On top of a ceiling robot, a U-shaped stainless tube of 60.3 mm outside diameter and 1.6 mm wall stands on a flat 5 mm stainless plate, and this part ties one of its legs to that plate and to the cover below. Taking the leg's axis and the plate's upper face as datum, three M5 threads in the cover lie 48 mm from the axis, 120° apart, and the plate's edge comes in to 66 mm from the axis. Under the leg a 50 mm hole leads through plate and cover into the housing, with an O-ring between the two, and the plate has a 5.5 mm hole over each thread. The tube weighs about 1 kg and rises 190 mm, the joint must be tight against dust and damp wiping, and 300 are needed a year.

The load is only a 1 kg tube, so the joint decides the shape: tight round the leg, and held by the three screws. I take a plain disc, laser cut from 5 mm stainless 304, which welds to both the tube and the plate and needs no paint.

The bore is 61 mm, which gives the tube 0.7 mm of play. A play of 0.3 mm would suit a tube of exact size, but welded tube is commonly held only to ±0.75%, so it can measure 60.3 × 1.0075 = 60.75 mm and not go into a bore of 60.6 mm. Round the smallest tube, 59.85 mm, the 61 mm bore leaves 0.6 mm a side, which is still easily bridged by a weld all round. Three 5.5 mm holes lie on the 48 mm radius. An M5 button head, 9.5 mm across, then leaves 48 − 4.75 − 30.15 = 13 mm to the tube, room for the bead and the torch. The welds and the O-ring alone don't make the joint tight at these holes: damp could creep in under the heads, or between plate and cover, and on under the disc and the leg's foot into the housing. Sealing compound therefore goes under each head and in a ring round each thread on the cover when the plate is screwed down. The threads are blind, so that closes both ways in.

The outside is 116 mm. That leaves 7 mm of metal beyond each hole and stays 8 mm inside the plate's nearest edge.

The part in CadQuery (millimetres):

```python
"""Duct flange."""

import cadquery as cq

CLEAR = {3: 3.4, 4: 4.5, 5: 5.5, 6: 6.6, 8: 9, 10: 11, 12: 13.5}
EAR_ANGLE = 27
TOP_PLATE_T = 5
DUCT_D = 60.3
DUCT_PLAY = 0.7  # welded tube can measure 60.75
DUCT_FLANGE, DUCT_SCREW_R = 116, 48

result = (
    cq.Workplane("XY")
    .circle(DUCT_FLANGE / 2)
    .circle((DUCT_D + DUCT_PLAY) / 2)
    .extrude(TOP_PLATE_T)
    .workplane(offset=TOP_PLATE_T, origin=(0, 0, 0))
    .polarArray(DUCT_SCREW_R, EAR_ANGLE + 60, 360, 3)
    .circle(CLEAR[5] / 2)  # sealing compound goes under the heads, and round the threads on the cover
    .cutThruAll()
)
```
